Design the lower half of the fuselage skin for a 14 kg survey aircraft, 150 a year, used outdoors from 0 to 40 °C. The shop can't laminate.

Datum: hull axis; station aft from the nose, x left, z up, in mm. Outer lines, slightly squarer than ellipses, as station: half width/depth: 25: 46/31; 75: 73/45; 150: 92/57; 260: 105/68; 400: 108/78; 550: 100/84; 700: 84/80; 850: 64/63; 1000: 47/42; 1150: 35/31; 1300: 29/29.

- Nose cone ends at 65, tail ring starts at 1276, upper skin meets at z 0.
- Bulkheads stand 1.7 inside the outer surface.
- A payload hatch fills 386.5 to 585.5 below z −62.5. Its 2 kg, at 2 g, hang on a frame bonded inside.
- A 2 mm aerial lead rises at 468, x 85.
- Two 10 mm fin pegs enter on the centreline at 1166 and 1216, tops leaning 4.5° aft.

A skin 1.2 m long at 150 a year suits vacuum forming: the mould is simple, and ASA stands sunlight. The bulkheads leave 1.7 mm, so the wall is 1.5 mm with 0.2 mm for glue.

Every section is widest at z 0, so the shell lifts off its mould without undercuts, and that line is the seam. The rim is trimmed 0.09 mm below it, half of the glue line. Both ends stop 0.15 mm short of the nose cone and tail ring for the same reason.

The hatch opening runs from station 386 to 586 and up to z −62, which leaves a 0.5 mm gap round the hatch. The bonded frame carries its 39 N, so the skin needs no bosses. The aerial lead gets a 5 mm hole. The fin's pegs get 10.3 mm holes, cut along the pegs' own lean, with 0.15 mm of glue all round.

CAD program (build123d, mm):

```python
"""Belly shell."""

import math
from functools import cache
from types import SimpleNamespace as Sizes
from build123d import *

BOND = 0.15
RIM_GLUE = 0.18
NOSE_Z, BODY_RISE = 121, 4.5
HULL = [  # station, half width, height over the axis, depth under it
    (0, 0, 0, 0), (25, 46, 44, 31), (75, 73, 72, 45), (150, 92, 95, 57), (260, 105, 110, 68), (400, 108, 113, 78),
    (550, 100, 101, 84), (700, 84, 83, 80), (850, 64, 65, 63), (1000, 47, 48, 42), (1150, 35, 35, 31), (1300, 29, 29, 29)]
FULL = 0.625
HULL_WALL = 1.5
LAP = 10
NOSE_SEAM = 65
TAIL_SEAM = 1276
BAY = Sizes(start=386, end=586, level=-62, side=-1, lip=3.5, studs=[(394, 30), (578, 30)])  # payload bay
ANTENNA = Sizes(station=468, x=85, d=20, length=48, seat=-62, stud=6, hole=5)
FIN_PEGS, PEG_D = [(1165, 189), (1215, 194)], 10  # their tops
FLIP = Rot(180, 0, 0)
BODY = Pos(0, 0, NOSE_Z) * Rot(BODY_RISE, 0, 0)
CUT, KEEP = Mode.SUBTRACT, Mode.INTERSECT


def blend(rows, at):
    """The row at `at`, on a smooth curve through rows that begin with their place."""
    k = max(i for i in range(len(rows) - 1) if i == 0 or rows[i][0] <= at)

    def slope(i):
        sides = [(a, b) for a, b in zip(rows, rows[1:]) if rows[i] in (a, b)]
        weights = [1 / (b[0] - a[0]) for a, b in sides]
        return [sum(w * w * (b[j] - a[j]) for w, (a, b) in zip(weights, sides)) / sum(weights) for j in range(len(rows[0]))]

    h = rows[k + 1][0] - rows[k][0]
    t = (at - rows[k][0]) / h
    return [(1 + 2 * t) * (1 - t) ** 2 * a + t * (1 - t) ** 2 * h * p + t * t * (3 - 2 * t) * b + t * t * (t - 1) * h * q
            for a, b, p, q in zip(rows[k], rows[k + 1], slope(k), slope(k + 1))]


def steps(a, b, count):
    return [a + (b - a) * k / count for k in range(count + 1)]


def hull_row(station, inset=0.0):
    """Half width, height and depth of the hull, inset under its outside."""
    rows = [(math.sqrt(s), *sizes) for s, *sizes in HULL]
    here, next_ = (blend(rows, math.sqrt(station + step))[1:] for step in (0, 0.01))
    return [a - inset * math.hypot(1, (b - a) / 0.01) for a, b in zip(here, next_)]


def arch(y, w, h, full=FULL):
    """Half a section, from +w over h to -w."""
    return [Edge.make_bezier((w, y, 0), (w, y, h * full), (w * full, y, h), (0, y, h)),
            Edge.make_bezier((0, y, h), (-w * full, y, h), (-w, y, h * full), (-w, y, 0))]


def stations(start, end):
    """Sections lie closer where the nose curves."""
    a, b = math.sqrt(start), math.sqrt(end)
    return [q * q for q in steps(a, b, max(3, round((b - a) / 0.6)))]


def half_of(shell, x, y, side):
    """A shell trimmed to length, and at its rim for the glue line."""
    with BuildPart() as trimmed:
        add(shell)
        slab(x, y, (side * RIM_GLUE / 2, side * 200), KEEP)
    return trimmed.part


@cache
def hull_shell(start, end, side, outer=0.0, inner=HULL_WALL):
    """The upper (1) or lower (-1) half of the skin."""
    def section_at(s):
        (w, *h), (v, *g) = hull_row(s, outer), hull_row(s, inner)
        return Wire([*arch(s, w, side * h[side < 0]), Edge.make_line((-w, s, 0), (-v, s, 0)), *arch(s, -v, side * g[side < 0]), Edge.make_line((v, s, 0), (w, s, 0))])
    return half_of(Solid.make_loft([section_at(s) for s in stations(start - 2 * LAP, end + 2 * LAP)]), EVERYWHERE, (start, end), side)


def peg(places, d, low, high, mode=Mode.ADD):
    """A cylinder along z of each place."""
    with Locations(*[p * Pos(0, 0, (low + high) / 2) for p in (places if isinstance(places, list) else [places])]):
        Cylinder(d / 2, abs(high - low), mode=mode)


def slab(x, y, z, mode=Mode.ADD, at=Location()):
    """A box between two x, two y and two z."""
    with Locations(at * Pos(*(sum(ends) / 2 for ends in (x, y, z)))):
        Box(*(abs(b - a) for a, b in (x, y, z)), mode=mode)


EVERYWHERE = (-1500, 1500)
IN_BODY = BODY.inverse()
FIN_PEGS_AT = [Pos(0, y, z) for y, z in FIN_PEGS]
ANTENNA_AT = Pos(ANTENNA.x, ANTENNA.station, ANTENNA.seat) * FLIP
FIN_WAYS = [IN_BODY * place * FLIP for place in FIN_PEGS_AT]


def opening(hatch, margin=0.0, mode=CUT):
    """All that a hatch takes of the hull, grown by a margin."""
    slab(EVERYWHERE, (hatch.start - margin, hatch.end + margin), (hatch.level - hatch.side * margin, hatch.side * 200), mode)


with BuildPart() as shell:
    add(hull_shell(NOSE_SEAM + BOND, TAIL_SEAM - BOND, -1))
    opening(BAY)
    peg(ANTENNA_AT, ANTENNA.hole, -30, 10, CUT)
    peg(FIN_WAYS, PEG_D + 2 * BOND, 0, 15, CUT)

result = shell.part
```
